The elbow motor of a robot arm drives its reducer by a toothed belt, and the fitter must be able to tension that belt. This part carries the motor. One per arm, 60 arms a year.

Datum: the motor's axis, on its flange face, with x toward the reducer 160.5 mm away.

The motor hangs below. It has a 60 mm square flange, a 50 mm pilot 2.5 mm high and four M5 threads, 9.5 mm deep, on a 70 mm circle at 45°. It weighs 1.3 kg.

The arm's casting offers flat seats level with the flange, beyond 39 mm either side of x. They have M4 threads at x = 4.5 and 32.5, y = ±45. Room ends at y = ±52.5 and x = 48.

The pulley's hub starts 9 mm above the datum. Belt load on the shaft is up to 100 N. Tension needs ±2 mm along x.

Tensioning means sliding the motor ±2 mm along x and clamping it there. A flat plate with four slots does that. An idler would add a bearing and a bracket.

It is laser-cut from 4.76 mm mild steel and zinc plated. Steel resists denting where the M4 heads clamp over the slots. The slots are 4.5 mm wide with 4 mm between end centres, which gives the ±2 mm. They sit over the casting's threads at y = ±45.

The outline runs from x = −31 to 41.5 and to y = ±52. At full travel it reaches 43.5 mm, inside the 48 mm limit. Its rear corners are cut off, since no screws are there.

A 50.3 mm hole centres the motor's pilot. Four countersunk M5 screws hold the flange. Their cones are 2.9 mm deep, so the plate keeps a straight hole under each, and an M5 × 12 has 7.2 mm of thread. The plate's top is 4.2 mm below the pulley's hub.

The model, in FreeCAD:

```python
"""J3 motor plate."""

import math
import FreeCAD as App
import Part
from FreeCAD import Vector

CLEAR = {2.5: 2.9, 3: 3.4, 4: 4.5, 5: 5.5, 6: 6.6, 8: 9, 10: 11}
SUNK_HEAD = 2.24  # ISO 10642, times the thread


def ring(pcd, count, start=0):
    return [(pcd / 2 * math.cos(a), pcd / 2 * math.sin(a)) for a in (math.radians(start + 360 * k / count) for k in range(count))]


def grid(xs, ys):
    return [(x, y) for x in xs for y in ys]


def pair(half, middle=0):
    return middle - half, middle + half


def on(points, z=0):
    """Places on a face that looks up. A hole or screw goes down a place's z."""
    return [Vector(x, y, z) for x, y in points]


HOLE_TABLE = []  # the countersunk holes, for those who program the machines; the pilot's hole and the slots are not in it


def listed(kind, places, size, depth, above=0):
    HOLE_TABLE.extend(dict(kind=kind, place=place, size=size, depth=depth, above=above) for place in places)
    return places


def countersink(places, m, depth, above=0):
    head = SUNK_HEAD * m
    sink = (head - CLEAR[m]) / 2
    tools = []
    for place in listed("countersink", places, m, depth, above):
        shank = Part.makeCylinder(CLEAR[m] / 2, depth - sink, place - Vector(0, 0, depth))
        cone = Part.makeCone(CLEAR[m] / 2, head / 2 + above, sink + above, place - Vector(0, 0, sink))
        tools.append(shank.fuse(cone))
    return tools


def slot(x, y, length, width, height):
    """A slot along x, length between the centres of its ends."""
    a, r = length / 2, width / 2
    wire = Part.Wire([
        Part.LineSegment(Vector(x - a, y - r, 0), Vector(x + a, y - r, 0)).toShape(),
        Part.Arc(Vector(x + a, y - r, 0), Vector(x + a + r, y, 0), Vector(x + a, y + r, 0)).toShape(),
        Part.LineSegment(Vector(x + a, y + r, 0), Vector(x - a, y + r, 0)).toShape(),
        Part.Arc(Vector(x - a, y + r, 0), Vector(x - a - r, y, 0), Vector(x - a, y - r, 0)).toShape(),
    ])
    return Part.Face(wire).extrude(Vector(0, 0, height))


SERVO_200 = dict(square=77, pilot=50, pcd=70, m=5)
# slotted motor plates, x toward the reducer
PLATE_3 = dict(corners=[(-31, 31), (-3, 52), (41.5, 52)], slots=grid((4.5, 32.5), pair(45)), m=4)
PLATE_T, PLATE_PLAY = 4.76, 2


def motor_holes(servo):
    return ring(servo["pcd"], 4, 45 if servo["square"] else 0)


def plate_outline(plate):
    return [Vector(x, -y, 0) for x, y in plate["corners"]] + [Vector(x, y, 0) for x, y in plate["corners"][::-1]]


plate = PLATE_3
servo = SERVO_200

points = plate_outline(plate)
sheet = Part.Face(Part.makePolygon(points + points[:1])).extrude(Vector(0, 0, PLATE_T))
sheet = sheet.makeFillet(4, [e for e in sheet.Edges if e.BoundBox.ZLength > PLATE_T / 2])

sheet = sheet.cut(Part.makeCylinder(servo["pilot"] / 2 + 0.15, PLATE_T))
for tool in countersink(on(motor_holes(servo), PLATE_T), servo["m"], PLATE_T):
    sheet = sheet.cut(tool)
for x, y in plate["slots"]:
    sheet = sheet.cut(slot(x, y, 2 * PLATE_PLAY, CLEAR[plate["m"]], PLATE_T))

result = sheet
Part.show(result)
```
